- Two of these are needed a year, one for each field robot.
- The piece closes the right side of the body, and comes off whenever the electronics are serviced.
- Datum: the middle of the side. The frame's flat outer face, with the edges of the 1.5 mm end walls, is 490 mm wide. Floor and deck sheets bound it above and below, 423.5 mm apart.
- Countersunk M5 inserts lie flush in the frame at (±228.5, ±45), (±228.5, ±180), (±140, ±196.75) and (0, ±196.75).
- Two emergency stop buttons for 22 mm holes sit at (±170, 141.25). Someone may strike one with 100 N.
- Rain, dust and sun. Hands touch the edges during service.

A side that comes off often should be one light, flat piece with nothing to bend. I laser-cut it from 1.5 mm galvanised sheet, which needs no paint, and break the edges because people carry it by them.

It covers the full 490 × 423.5 mm. Since floor and deck leave no gap, the height may only be cut on the minus side. The corners have 1 mm radii.

Fourteen 6 mm holes take the M5 screws. A welded frame can stray by more than their 1 mm of play, so the inserts' holes are drilled after welding: 6 mm through this panel, then opened to 7 mm and countersunk with it off. The play takes up what drilling and setting the inserts leave. Two holes of 22.3 mm take the stop buttons. Each button is within 60 mm of the screw lines above and beside it, so a 100 N blow goes almost straight into the frame, and the sheet needs no stiffening fold.

The part in OpenSCAD (millimetres):

```openscad
/* Right panel, drawn in the rover's y and z, with its inner face on XY. The datum, the middle of the side, lies at (0, 518.75). */

$fn = 96;

SIDES = [1, -1];
CLEAR_5 = 5.5;  // clearance hole of an M5 screw
TUBE = 30;
SKIN = 1.5;  // all panels
BODY_Y = 245;
FLOOR_Z = 305.5;
DECK_Z = 732;
POST_Y = BODY_Y - SKIN - TUBE / 2;
LOW_Z = FLOOR_Z + SKIN + TUBE / 2;
HIGH_Z = DECK_Z - SKIN - TUBE / 2;
POST_RIVETS = [-180, -45, 45, 180];
SIDE_RIVETS = [-140, 0, 140];
DEVICE_HOLE = 22.3;
SIDE_STOPS = [for (e = SIDES) [170 * e, 660]];  // y and z of the two stop buttons

POST_Z = (LOW_Z + HIGH_Z) / 2;
PANEL_LOW = FLOOR_Z + SKIN;
PANEL_HIGH = DECK_Z - SKIN;
SIDE_HOLES = [
    for (y = [-POST_Y, POST_Y], z = POST_RIVETS) [y, POST_Z + z],
    for (y = SIDE_RIVETS, z = [LOW_Z, HIGH_Z]) [y, z]
];

// A box, with its edges along Z rounded.
module block(x0, x1, y0, y1, z0, z1, r) {
    translate([x0, y0, z0])
        linear_extrude(z1 - z0)
            offset(r) offset(delta = -r)
                square([x1 - x0, y1 - y0]);
}

module pierce(d, spots, t = 20) {
    for (spot = spots)
        translate([spot[0], spot[1], -1])
            cylinder(d = d, h = t + 1);
}

module right_panel() {
    difference() {
        block(-BODY_Y, BODY_Y, PANEL_LOW, PANEL_HIGH, 0, SKIN, 1);
        pierce(CLEAR_5 + 0.5, SIDE_HOLES);
        pierce(DEVICE_HOLE, SIDE_STOPS);
    }
}

right_panel();
```
